Keeps dripping water out of a controller box that is opened only for repair.

Datum: centre of the box's opening.
- Below: a box rim whose wall is 2 mm thick and 104 × 72 mm inside, widened by a flange to the lid's outline.
- Above: a flat lid, 113 × 88 mm, corners cut from (56.5, 35.5) to (43, 44).
- Six collars, 5.4 mm across and 2 mm high, at x 0 and ±36, y ±40.5, stop the lid 2 mm above the rim.
- A board of 101 × 69 mm with 3 mm corners is lowered through the seal.
- The lid is thin sheet held at six points, so the seal must need little force.
- Five a year.

The gap is fixed at 2 mm by the collars, so thickness sets the squeeze. Closed-cell EPDM foam, 3 mm thick, is pressed by a third. It follows a painted, printed rim and a slightly bowed lid at low force, where solid rubber would bend the lid between screws. Closed cells don't soak up water.

The outside follows the lid, so the foam fills the whole flange. The opening is 103 × 71 mm: 1 mm clear of the board on every side, and still covering the full width of the box's wall.

Six 5.5 mm slots, open to the outer edge, fit round the collars and locate the frame as it is laid. Closed holes would leave only 0.75 mm of foam at that edge, which tears in cutting or fitting. Slots alone would let the long sides slip in toward the board, so the sheet has a self-adhesive back that holds it on the rim, also when the lid comes off for a repair. Between collar and opening there are 2.25 mm of foam; 1.75 mm of it lies on the rim and keeps the water out. It is cut in one piece by laser straight from sheet, without a cutting die and without joints at the corners that could leak.

CAD program (build123d, mm):

```python
"""Box seal. A frame of self-adhesive closed-cell foam, with open slots for the collars round the screws."""

from math import acos, sin, tan
from build123d import *

seal_t = 3
lid_stop_d = 5.4
lid_corner = [(56.5, 35.5, 5), (43, 44, 8)]   # the lid's corner points: x, y and radius
lid_screws = [(x, y) for x in (-36, 0, 36) for y in (-40.5, 40.5)]
board_l = 101
board_w = 69
board_corner = 3


def corners(points, closed=True):
    """For each corner (x, y) or (x, y, radius): where its rounding starts, its middle and its end."""
    spots, out = [Vector(*p[:2]) for p in points], []
    for k, p in enumerate(points):
        if len(p) < 3 or not closed and k in (0, len(points) - 1):
            out.append((spots[k], None, spots[k]))
            continue
        back, on = (spots[k - 1] - spots[k]).normalized(), (spots[(k + 1) % len(spots)] - spots[k]).normalized()
        half = acos(back.dot(on)) / 2
        out.append((spots[k] + back * p[2] / tan(half), spots[k] + (back + on).normalized() * (p[2] / sin(half) - p[2]), spots[k] + on * p[2] / tan(half)))
    return out


def outline(points, plane=Plane.XY):
    """A face inside corners (x, y) or (x, y, radius)."""
    turns, edges = corners(points), []
    for (start, middle, end), following in zip(turns, turns[1:] + turns[:1]):
        if middle is not None:
            edges.append(Edge.make_three_point_arc(start, middle, end))
        if (following[0] - end).length > 1e-6:
            edges.append(Edge.make_line(end, following[0]))
    face = Face(Wire(edges))
    return plane * (face if face.normal_at().Z > 0 else -face)


def lid_outline(z=0):
    right = [(x, -y, r) for x, y, r in lid_corner[::-1]] + lid_corner
    return outline(right + [(-x, -y, r) for x, y, r in right], Plane.XY.offset(z))


with BuildPart() as seal:
    with BuildSketch():
        add(lid_outline())
        RectangleRounded(board_l + 2, board_w + 2, board_corner, mode=Mode.SUBTRACT)
        # Each slot runs from its collar out past the edge; the adhesive back keeps the long sides in place
        with Locations([(x, y + (5 if y > 0 else -5)) for x, y in lid_screws]):
            SlotCenterToCenter(10, lid_stop_d + 0.1, rotation=90, mode=Mode.SUBTRACT)
    extrude(amount=seal_t)

result = seal.part
```
